- Spaces a drone's power board off the aluminium plate below it, at one of its four screws.
- The board is 2 mm thick and carries up to 210 A at 22.2 V; its underside must stand 5 to 7 mm above the plate, so that its solder joints stay clear.
- Screw: M3 x 16, up through the 2 mm plate, the pillar and the board into a lock nut 4 mm high.
- Light clamping only; vibration; 0 to 55 °C.
- 200 a year.

A metal spacer beside live copper risks a short if the board's coating wears through. Acetal insulates and is quickly turned and parted off from bar.

The pillar is a plain tube, 6 mm high. That sits in the middle of the allowed gap and suits the screw: plate, pillar, board and nut add up to 14 mm, so 2 mm of thread stands out and the lock nut grips fully.

The outside is 6 mm. The 3.2 mm bore passes the M3 screw freely. This leaves a 1.4 mm wall and 20 mm² of end face, enough for a lightly tightened screw. Both ends are alike, so it cannot go in wrong way up.

The model, in FreeCAD:

```python
"""Board pillar."""

import FreeCAD as App
import Part
from FreeCAD import Vector

M3_CLEAR = 3.2
PILLAR_D, PILLAR_H = 6, 6

d = PILLAR_D
length = PILLAR_H
wall = (PILLAR_D - M3_CLEAR) / 2

piece = Part.makeCylinder(d / 2, length)
hole = Part.makeCylinder(d / 2 - wall, length + 2, Vector(0, 0, -1))

result = piece.cut(hole)
Part.show(result)
```
